Inside a toy robot's pelvis, one part ties the legs' axles to the body. The datum is the hip axle's centre in the robot's middle plane.

1. Hold two steel axles, 4.0 mm thick and 80 long, which run sideways: one at the datum, one 10.4 ahead and 8.8 below. They must not turn or shift.
2. Carry a rocker, 5.0 thick with a 7.2 bore, that turns about the fore-and-aft line through the datum, between 11.2 and 16.2 behind it.
3. Fix to a flat boss of the rear shell, 9.6 across and 16.45 behind the datum. The boss has a socket 4.8 across and 1.0 deep, then a 2.6 hole whose screw seat lies 2.6 from the boss's face.
4. When the robot leans on its toes, the second axle pushes up with 28 N along the legs, and the first pulls down with 23 N. The shell backs both axles against knocks.
5. Screw heads reach in to 10.6 from the middle plane beside the hip axle; moving pins reach in to 8.9 near the other.

We need 100,000 a year.

Two axles must be gripped and a rocker must turn freely on the same piece, so it is moulded in acetal, which takes a press fit and runs well.

Each axle sits in a 7.6 mm sleeve. The bore is 3.95 mm and straight over the middle 5 mm, where it grips; from there it opens outwards with draft, so cores can leave from both sides. The sleeves are 20.4 and 12.4 mm long, which keeps them clear of the screw heads and the pins.

The arms between them are crosses in section, 6.8 x 8.2 mm, rather than thick blocks that would sink. The push makes 28 x 10.4 = 291 N mm at the hip axle, or about 12 MPa in the front arm. The rear arm bears the most at the collar, 9.05 mm behind the hip axle: 28 x 19.45 - 23 x 9.05 = 336 N mm, or about 13.5 MPa, well within acetal's 60 or so.

The rocker turns on a 7.0 mm post, 5.5 mm long between a 9.6 mm collar and the shell. A 4.5 mm spigot enters the shell's socket, and a 2.3 mm tapping screw from behind holds the frame. A side core makes its pilot.

The model, in CadQuery:

```python
"""Hip frame. A sleeve for each axle, and the rocker's post, which is screwed to the rear shell. The datum lies at u = 0, v = 127, w = 0; u runs toward the back, v up, and w sideways from the mould's seam."""

import math
import cadquery as cq

DRAFT = 1.5
PIN_DRAFT = 0.7
LEAST_DRAFT = 0.55
PLAY = 0.25
PILOT_D = 1.85
POST_D = 4.6
SPIGOT = 1.0
PRESS = 0.05
LEAD_IN = 0.4
HIP_Z = 127
LINK_TOP = (-10.4, 118.2)
PIN_D = 4
PIN_BOSS_D = 7.6
FRAME_HALF, FRAME_GRIP, FRAME_WEB, FRAME_COLLAR_D = (10.2, 6.2), 2.5, 3, 9.6
ROCKER_W, ROCKER_POST_D = (11.2, 16.2), 7
ROCKER_SEAT = ROCKER_W[1] + PLAY


def tan(degrees):
    return math.tan(math.radians(degrees))


def bore(at, d, half):
    """The upper half of a bore, d across where it grips, with a lead-in at its mouth."""
    r = d / 2
    mouth = r + (half - FRAME_GRIP - LEAD_IN) * tan(LEAST_DRAFT)
    return (
        cq.Workplane("XZ", origin=(*at, 0))
        .polyline([(0, -1), (r, -1), (r, FRAME_GRIP), (mouth, half - LEAD_IN), (mouth + LEAD_IN + 0.1, half + 0.1), (0, half + 0.1)])
        .close()
        .revolve(360, (0, 0), (0, 1))
    )


hip, collar, end = (0, HIP_Z), ROCKER_W[0] - PLAY, ROCKER_SEAT + SPIGOT
reach, middle = math.dist(LINK_TOP, hip), math.degrees(math.atan2(LINK_TOP[1] - HIP_Z, LINK_TOP[0]))

# one side of the seam
frame = cq.Workplane("XY")
for at, half in zip((hip, LINK_TOP), FRAME_HALF):
    frame = frame.union(cq.Workplane("XY", origin=(*at, 0)).circle(PIN_BOSS_D / 2).extrude(half, taper=PIN_DRAFT))

for length, turn in ((reach, middle), (collar - 1, 0)):  # two arms, each a cross in section
    for across, high in ((PIN_BOSS_D - 0.8, FRAME_WEB), (FRAME_WEB - 0.6, FRAME_COLLAR_D - 1.4)):
        frame = frame.union(
            cq.Workplane("XY", origin=(*hip, 0))
            .transformed(rotate=(0, 0, turn))
            .center(length / 2, 0)
            .rect(length, across)
            .extrude(high / 2, taper=DRAFT)
        )

for at, half in zip((hip, LINK_TOP), FRAME_HALF):  # the bores are straight where they grip
    frame = frame.cut(bore(at, PIN_D - PRESS, half))

frame = frame.mirror("XY", union=True)

# the rocker's post, turned about a line that lies in the seam
post = (
    cq.Workplane("XY", origin=(*hip, 0))
    .polyline([
        (collar - 2, 0),
        (collar - 1.9, FRAME_COLLAR_D / 2),
        (collar - 0.03, FRAME_COLLAR_D / 2),
        (collar, ROCKER_POST_D / 2),
        (ROCKER_SEAT - 0.3, ROCKER_POST_D / 2),
        (ROCKER_SEAT, ROCKER_POST_D / 2 - 0.3),
        (ROCKER_SEAT, POST_D / 2 - 0.05),
        (end - 0.4, POST_D / 2 - 0.05),
        (end, POST_D / 2 - 0.4),
        (end, 0),
    ])
    .close()
    .revolve(360, (0, 0), (1, 0))
)

pilot_start = ROCKER_W[0] - 1.4
frame_pilot = cq.Workplane("YZ", origin=(pilot_start, HIP_Z, 0)).circle(PILOT_D / 2).extrude(end + 0.5 - pilot_start)

result = frame.union(post).cut(frame_pilot)
```
